A small snow plough robot hangs its rear swing arms on a cross shaft below the frame. On each side a bracket carries the shaft, and this part joins the bracket to the frame's side member. Datum: the shaft's axis, x forward along the member, y up and square to it.
- The member is an 80 × 30 mm tube of S235 with 2 mm walls. Its flat outer wall starts at y = 25, above a rounded lower corner, and runs up to y = 99.
- The bracket's head is 62 long, from x = -24 to 38, with its top edge at y = 44. Its inner face must stand 5 mm off the wall, to leave room for a weld on the swing arm.
- A 30 mm cross tube ends at x = -46, y = 50, and stands 3 mm out of the wall.
- Load at the shaft: 1 kN in the bracket's plane, 600 N sideways.
- Outdoors, in snow and salt.
- 40 a year.

The pad has to fill a 5 mm gap and pass load from one weld to the next, so a flat piece of 5 mm S235 does it, laser-cut and welded on both faces.

It measures 70 × 23 mm. The ends and the top stand 4 mm beyond the bracket's head, which gives the bracket's fillet weld a ledge to lie on. The lower edge sits at y = 25, where the member's wall becomes flat, so the pad does not bridge the rounded corner. The rear end stops at x = -28 and leaves about 3.5 mm to the cross tube.

The member's 2 mm wall limits the weld to a throat of about 1.4 mm. The sideways load, 600 N at 36 mm below the pad's middle, is 22 N m. Over the 23 mm height this pulls with about 0.95 kN, and half of the 600 N comes on top: 1.25 kN on the lower 70 mm run, or about 13 MPa. The 1 kN in the bracket's plane, if it acts along the member, adds up to 15 MPa of shear. Together that is about 20 MPa, where a fillet weld in S235 may carry about 200.

The wall beside the weld is the weaker place. The sideways load tips the pad about the member's lower corner with 600 N × 23 mm, or 14 N m. The 1 kN in the bracket's plane, if it acts square to the member, runs 8.5 mm outside the middle of the wall and adds 8.5 N m. By a rough frame sum the wall above the pad takes about 8 N m of these 22 N m in bending. On a 70 mm width of 2 mm sheet (47 mm³) that is about 170 MPa, just under three quarters of S235's yield. The corners are rounded by 3 mm.

The part in FreeCAD (millimetres):

```python
"""Bracket pad."""

import FreeCAD as App
import Part
from FreeCAD import Vector

MEMBER_H = 80
MEMBER_R = 3
BRACKET_T, BRACKET_TOP, SWING_PIVOT_AT = 5, ((-24, 44), (38, 44)), (308, -102)


def make_plate(x, y, r, t):
    """A flat rectangular plate with rounded corners."""
    plate = Part.makeBox(x[1] - x[0], y[1] - y[0], t, Vector(x[0], y[0], 0))
    corners = [e for e in plate.Edges if abs(e.tangentAt(e.FirstParameter).z) > 0.99]
    return plate.makeFillet(r, corners)


(rear, top), (front, _) = BRACKET_TOP

result = make_plate((rear - 4, front + 4), (MEMBER_R - MEMBER_H - SWING_PIVOT_AT[1], top + 4), 3, BRACKET_T)
Part.show(result)
```
